Piston for a double-acting gripper cylinder, 16 mm bore, 0.1 to 0.7 MPa. Distances are taken backward from its front face, with the jaws shut.

- Front: a magnet holder with a 9.8 mm end face is clamped here by an M5 x 0.8 rod stud, which enters 7.5 mm.
- Seal: bought low-friction ring 16 x 10 x 1.9. It must stay less than 10.9 mm back, because the bore widens behind that when the piston rests on the cover.
- Rear: a flat cover stands 17.1 mm back. Keep at least 1 mm of spare travel to it.
- Air enters from the side, 14.4 to 16.4 mm back, and must reach the rear face even if the piston rests on the cover.
- No air may leak along the thread.
- During assembly only the rear face can be reached for tightening.
- Force: 141 N forward, 105 N back. 400 a year.

Light and easy to turn, 6061-T6 suits a part that reverses twice a second. A plain anodise, softer than a hard-anodised bore, spares the cylinder wall.

The length is 16 mm, which leaves 1.1 mm to the cover. The guiding body is 15.9 mm in diameter and 13 mm long. The seal groove has a 10 mm floor and is 2.15 wide for the 1.9 mm ring. Its rear edge lies 9 mm back, clear of the widened bore.

The M5 hole is blind: drilled 11 deep and threaded for 9, it leaves more than 2 mm of solid metal at the rear, so the thread has no way through for air. Behind the body a boss of 10 x 3 gives the incoming air a ring to fill. A slot 1.6 wide and 1.5 deep across the boss takes the screwdriver and lets air behind it when it touches the cover.

CAD program (build123d, mm):

```python
"""Piston: origin in the middle of its rear face, z toward the front face."""

import math
from build123d import *

HOLE_BREAK = 0.2
PISTON_TAP = (5, 0.8, 9, 11)
DRILL_POINT = 118
CHAMFER = 0.3
PISTON_D, PISTON_L = 15.9, 16
PISTON_BOSS_D, PISTON_BOSS_L = 10, 3
PISTON_GROOVE_D, PISTON_GROOVE_Z, PISTON_GROOVE_W = 10, 7, 2.15
DRIVER_SLOT_W, DRIVER_SLOT_DEPTH = 1.6, 1.5
UP = (Align.CENTER, Align.CENTER, Align.MIN)


def tan(angle):
    return math.tan(math.radians(angle))


def point_length(d):
    """Length of a twist drill's point."""
    return d / 2 / tan(DRILL_POINT / 2)


def turned(outline):
    """A solid of revolution about z from its half section, (radius, z) in order."""
    with BuildPart() as solid:
        with BuildSketch(Plane.XZ) as half:
            Polygon(*outline, align=None)
        revolve(half.sketch, axis=Axis.Z)
    return solid.part


def tapped(d, pitch, thread_depth, drill_depth):
    """The room of a blind tapped hole below z = 0, with its mouth chamfered."""
    core = d - pitch
    return turned([(0, 0), (0, -drill_depth - point_length(core)), (core / 2, -drill_depth), (core / 2, -thread_depth),
                   (d / 2, -thread_depth), (d / 2, -HOLE_BREAK / 2), (d / 2 + HOLE_BREAK / 2, 0)])


def seal_groove(d, z, width):
    """The room of a square groove whose floor has that diameter."""
    with BuildPart() as ring:
        with Locations((0, 0, z)):
            Cylinder(d, width, align=UP)
            Cylinder(d / 2, width, align=UP, mode=Mode.SUBTRACT)
    return ring.part


def rim(part, d, z):
    """The circular edge of that diameter at that height."""
    return [e for e in part.edges().filter_by(GeomType.CIRCLE) if abs(e.radius - d / 2) < 1e-4 and abs(e.arc_center.Z - z) < 1e-4]


groove, thread = seal_groove(PISTON_GROOVE_D, PISTON_GROOVE_Z, PISTON_GROOVE_W), tapped(*PISTON_TAP)
with BuildPart() as piston:
    Cylinder(PISTON_BOSS_D / 2, PISTON_BOSS_L, align=UP)
    with Locations((0, 0, PISTON_BOSS_L)):
        Cylinder(PISTON_D / 2, PISTON_L - PISTON_BOSS_L, align=UP)
    chamfer(rim(piston, PISTON_BOSS_D, 0) + rim(piston, PISTON_D, PISTON_BOSS_L) + rim(piston, PISTON_D, PISTON_L), CHAMFER)
    add(groove, mode=Mode.SUBTRACT)
    with Locations((0, 0, PISTON_L)):
        add(thread, mode=Mode.SUBTRACT)
    Box(PISTON_D, DRIVER_SLOT_W, DRIVER_SLOT_DEPTH, align=UP, mode=Mode.SUBTRACT)  # for the screwdriver; it also lets air behind the boss

result = piston.part
```
